Each road roller of a tracked mower turns on two 6204 bearings over a fixed 20 mm axle. Shoulders in the roller's hub hold the outer rings' inner faces 90 mm apart, and the inner rings must be kept at the same distance. The inner rings are 28.6 mm across at their faces, and the hub's bore between the bearings is 41 mm. On a side slope one roller may have to pass 2.4 kN along the axle, from one inner ring to the other. The space is sealed, and the inner rings stand still on the axle. A year's production takes 2,400.

This is a sleeve whose length does the work. It is 90 mm long, the same as the distance between the hub's shoulders, so both bearings sit without being forced against each other. The ends are faced on a lathe, because a plain saw cut would be neither square nor exact enough to seat a bearing ring.

The outside is 25 mm, which bears on the inner ring only and stays clear of the seal and outer ring. With a 2 mm wall the bore is 21 mm and slips over the axle with 1 mm to spare. The section is 145 mm², so 2.4 kN gives 17 MPa. Plain S235 tube is enough, and no boring is needed.

CAD program (build123d, mm):

```python
"""Roller spacer."""

from functools import cache
from build123d import *

HUB_SEAT = 15
HUB_END_GAP = 6
SPACER_D, SPACER_WALL = 25, 2
BEAM_W = 140
BEAM_T = 4
ROLLER_SPAN = BEAM_W - 2 * BEAM_T


def ring(d, bore, length):
    with BuildPart() as part:
        Cylinder(d / 2, length, align=ON_FLOOR)
        Hole(bore / 2)
    return part.part


ON_FLOOR = (Align.CENTER, Align.CENTER, Align.MIN)


def bearing_face(span):
    """From the middle of a wheel between cheeks span apart to the shoulder of each bearing."""
    return span / 2 - HUB_END_GAP - HUB_SEAT


@cache
def make_roller_spacer():
    return ring(SPACER_D, SPACER_D - 2 * SPACER_WALL, 2 * bearing_face(ROLLER_SPAN))


result = make_roller_spacer()
```
